A cable bundle leaves a robot's turret, makes a loop and comes back past the same spot. This bracket holds it on both passes.

It stands on a flat pad, 50 × 24 mm, with two M8 threads 28 mm apart along the long side. Take the point midway between them as datum. Both passes run level and parallel to the line through the threads, 69 mm above the pad. The inner one is 109 mm out from the datum, and the outer one about 75 mm beyond it.

Each pass has a bought clamp. Its base is 86 × 30 mm, its line lies 34 mm above the base, and two M6 screws sit 70 mm apart across the line. 

Allow 250 N on either clamp, downward or along the line. The turret turns in coolant splash. Needed: 400 a year.

One upright plate can carry a clamp on each face, and the two clamps then share their screws. That makes the part a simple L, laser-cut from S235 and bent once.

The upright's inner face stands 143 mm from the datum, which puts the inner line at 143 − 34 = 109 mm. With 6 mm sheet the outer line follows at 109 + 34 + 6 + 34 = 183 mm.

The thickness comes from the load on the outer clamp. At the pad's edge, 250 N × 171 mm on a section 50 × 6 mm gives 143 MPa, and S235 yields at 235.

The strip is 50 mm wide, as long as the pad, and covers the 30 mm clamp bases. The upright is about 115 mm high, so the clamps sit wholly on flat metal above the bend. The holes are plain clearance holes for M8 and M6, and the bracket is powder-coated.

The part in OpenSCAD (millimetres):

```openscad
// Turret bracket. z = 0 is the pad's face, and x runs outward from the foot's free end; the datum midway between the M8 threads lies at x = 14, y = 0.

$fn = 96;
eps = 0.01;

CLEAR_M6 = 6.6;
CLEAR_M8 = 9;

CLAMP_SCREWS = [-35, 35];  // from the clamp's middle
CLAMP_HEIGHT = 66;
STRAP = 50;
FOOT_SCREWS = 14;

legs = [160, 112];  // lengths of the strap's middle line from corner to corner
thick = 6;
radius = thick + 1;  // inside the bend

bend_at = [legs[0] - thick / 2 - radius, thick + radius];

function arc(centre, r, from, to, steps = 24) =
    [for (k = [0:steps])
        let (a = from + (to - from) * k / steps)
        centre + r * [cos(a), sin(a)]];

// The strip's side view, as x and z
module strap_profile() {
    top = legs[1] + thick / 2;
    polygon(concat(
        [[0, 0]],
        arc(bend_at, radius + thick, -90, 0),
        [[legs[0] + thick / 2, top], [legs[0] - thick / 2, top]],
        arc(bend_at, radius, 0, -90),
        [[0, thick]]
    ));
}

difference() {
    rotate([90, 0, 0])
        linear_extrude(STRAP, center = true)
            strap_profile();

    // Foot screws
    for (w = [-FOOT_SCREWS, FOOT_SCREWS])
        translate([14, w, -eps])
            cylinder(d = CLEAR_M8, h = thick + 2 * eps);

    // Clamp screws
    for (s = CLAMP_SCREWS)
        translate([legs[0], 0, thick / 2 + CLAMP_HEIGHT + s])
            rotate([0, 90, 0])
                cylinder(d = CLEAR_M6, h = thick + 2 * eps, center = true);
}
```
